- The grip on the rope of a small engine's pull starter, for one hand.
- Datum: the flat face of the round outlet boss where it parks. The face is 15 mm across, with a 10 mm recess in the middle that holds a steel eyelet, 0.3 mm below the face. It must seat on the face and not on the eyelet.
- Rope: 3 mm, ending in a 7 mm knot that has to be out of the way of the hand.
- The housing wall is 6.7 mm behind the boss face. Fingers 20 mm thick must fit between wall and grip while it is parked.
- It may reach 61 mm out from the boss.
- Pull: 200 N along the rope.
- It lives outside in frost, mud and petrol, and gets dropped.
- Make 100,000 a year.

Knocks in frost decide the material: unfilled PA6, injection moulded, where plain polypropylene would crack.

It is a T with a stem 11 × 11.4 mm. The corners of the stem's end reach past the 10 mm recess, so it seats on the boss. The horns extend 33.5 and 46.5 mm from the rope. Their fronts stand at least 16 mm out from the boss face, or 23 mm from the wall, which leaves room for fingers. The back reaches 43 mm.

The knot sits in a pocket in the head, on a 4.7 mm hole. It bears on about 21 mm², so 200 N gives 9.5 MPa.

A solid head would sink and cool slowly, so both horns are cored from the back, with 3 mm walls near the stem. With 100 N a side acting 20 mm from the rope, those walls see about 5 MPa. One slide forms the pockets and the rope bore together. The tool parts on the middle plane, and the finger edges are rounded to 2.4 mm.

The part in CadQuery (millimetres):

```python
"""Handle."""

import math

import cadquery as cq

DRAFT = 1.5
STEM_W = 11
GRIP_T = 11.4
CROWN_R = 900
BACK = ((-26.5, 33.5), (-43, -13), (-37.5, -46.5))
SHORT_HORN = ((-16.5, 33.5), (-22.5, 20), (-24, STEM_W / 2))
LONG_HORN = ((-31, -46.5), (-31.8, -28), (-22.5, -STEM_W / 2))
SHORT_BLEND, LONG_BLEND, TIP_R, FINGER_EDGE_R, BACK_EDGE_R = 7, 17, 3.5, 2.4, 1.2
KNOT_SEAT_X, KNOT_POCKET_W, KNOT_POCKET_T, KNOT_SEAT_D = -22, 11, 8, 4.7  # in the head of the T
HORN_POCKET_T, POCKET_DRAFT = 5.4, 0.6
HORN_POCKETS = (((-24.3, 7.2), (-25.8, 17), (-22, 31.3)), ((-25.3, -7.2), (-33.4, -22), (-33.7, -44.2)))  # their floors
POCKETS_X = BACK[1][0] - 2


def long_blend():
    """Start, middle and end of the arc from the long horn into the stem."""
    horn = cq.Edge.makeThreePointArc(*(cq.Vector(*point) for point in LONG_HORN))
    horn_center, horn_r = horn.arcCenter(), horn.radius()
    y = -STEM_W / 2 - LONG_BLEND
    x = horn_center.x - math.sqrt((horn_r - LONG_BLEND) ** 2 - (y - horn_center.y) ** 2)
    center = cq.Vector(x, y)
    to_horn, to_stem = (center - horn_center).normalized(), cq.Vector(0, 1)
    directions = (to_horn, (to_horn + to_stem).normalized(), to_stem)
    points = [center + direction * LONG_BLEND for direction in directions]
    return [(point.x, point.y) for point in points]


def handle_body():
    blend = long_blend()
    plan = (
        cq.Sketch()
        .arc(*BACK)
        .segment(BACK[-1], LONG_HORN[0])
        .arc(LONG_HORN[0], LONG_HORN[1], blend[0])
        .arc(*blend)
        .segment(blend[-1], (0, -STEM_W / 2))
        .segment((0, -STEM_W / 2), (0, STEM_W / 2))
        .segment((0, STEM_W / 2), SHORT_HORN[-1])
        .arc(*SHORT_HORN[::-1])
        .segment(SHORT_HORN[0], BACK[0])
        .assemble()
    )
    for corner, radius in ((SHORT_HORN[-1], SHORT_BLEND), (SHORT_HORN[0], TIP_R), (LONG_HORN[0], TIP_R)):
        plan = plan.reset().vertices(cq.selectors.NearestToPointSelector((*corner, 0))).fillet(radius).reset()

    crown = cq.Workplane("YZ", origin=(-50, 0, GRIP_T / 2 - CROWN_R)).circle(CROWN_R).extrude(100)
    body = cq.Workplane("XY").placeSketch(plan).extrude(GRIP_T, taper=DRAFT).intersect(crown)
    body = body.faces(">Z").edges("not (<X or >X)").fillet(FINGER_EDGE_R)
    body = body.faces("<X").edges("not <Z").fillet(BACK_EDGE_R)
    return body.mirror("XY", union=True)


def handle_pockets():
    """Rope bore, knot pocket and the cored horns, all open to the back."""
    knot_pocket = cq.Sketch().rect(KNOT_POCKET_T, KNOT_POCKET_W).vertices().fillet(3).reset()
    pockets = (
        cq.Workplane("ZY", origin=(KNOT_SEAT_X, 0, 0))
        .placeSketch(knot_pocket)
        .extrude(KNOT_SEAT_X - POCKETS_X, taper=-POCKET_DRAFT)
    )
    bore = (
        cq.Workplane("YZ", origin=(KNOT_SEAT_X, 0, 0))
        .circle(KNOT_SEAT_D / 2)
        .extrude(-KNOT_SEAT_X, taper=POCKET_DRAFT)
    )
    pockets = pockets.union(bore)

    for first, middle, last in HORN_POCKETS:
        opening = cq.Sketch().rect(abs(last[1] - first[1]) - 0.2, HORN_POCKET_T).vertices().fillet(1.5).reset()
        floor = (
            cq.Workplane("XY")
            .moveTo(*first)
            .threePointArc(middle, last)
            .lineTo(POCKETS_X, last[1])
            .lineTo(POCKETS_X, first[1])
            .close()
            .extrude(GRIP_T, both=True)
        )
        horn_pocket = (
            cq.Workplane("YZ", origin=(POCKETS_X, (first[1] + last[1]) / 2, 0))
            .placeSketch(opening)
            .extrude(-POCKETS_X, taper=POCKET_DRAFT)
            .intersect(floor)
        )
        pockets = pockets.union(horn_pocket)
    return pockets


result = handle_body().cut(handle_pockets())
```
